The front bearing of a servo motor must stay on its shoulder when the shaft is pushed rearward with 98 N, so something has to hold its 52 mm outer ring from behind. That ring's rear face stands 0.2 mm proud of the surrounding aluminium hub, the bearing's seal begins inside 42.8 mm diameter, and four M3 threads lie on a 61 mm circle. A turning ring 48 mm across starts 9 mm behind the bearing, live coils start 6 mm behind it at 30 mm radius and 3.5 mm at 39, and the space around is 81 mm across; it's dry inside, and 10,000 motors a year need one each.

A flat plate does the job, stamped from 2 mm DC01 in one stroke of a compound die and zinc-plated. Its 45 mm hole laps the outer ring by 3.5 mm and clears the seal by 1.1 mm all round. Because the ring stands 0.2 mm proud, the plate bears on it before it can touch the hub, and the screws' force goes into the ring.

The outline is a 55 mm square with 8 mm corner radii. The sides still cover the 52 mm ring, and the corners reach out to the screws, with 3.4 mm of metal outside each hole. A round plate with the same reach would need strip 71 mm wide. At 2 mm thick, with low screw heads, it stays clear of the turning ring and the coils.

CAD program (OpenSCAD, mm):

```openscad
// Bearing keeper.

$fn = 96;

CLEAR_3 = 3.4;
FRONT_RELIEF_D = 45;
KEEPER_CIRCLE = 61;
KEEPER_W = 55;
KEEPER_R = 8;
KEEPER_T = 2;

module keeper() {
    linear_extrude(KEEPER_T)
        difference() {
            offset(r = KEEPER_R)
                square(KEEPER_W - 2 * KEEPER_R, center = true);
            circle(d = FRONT_RELIEF_D);
            for (a = [45 : 90 : 315])
                rotate(a)
                    translate([KEEPER_CIRCLE / 2, 0])
                        circle(d = CLEAR_3);
        }
}

keeper();
```
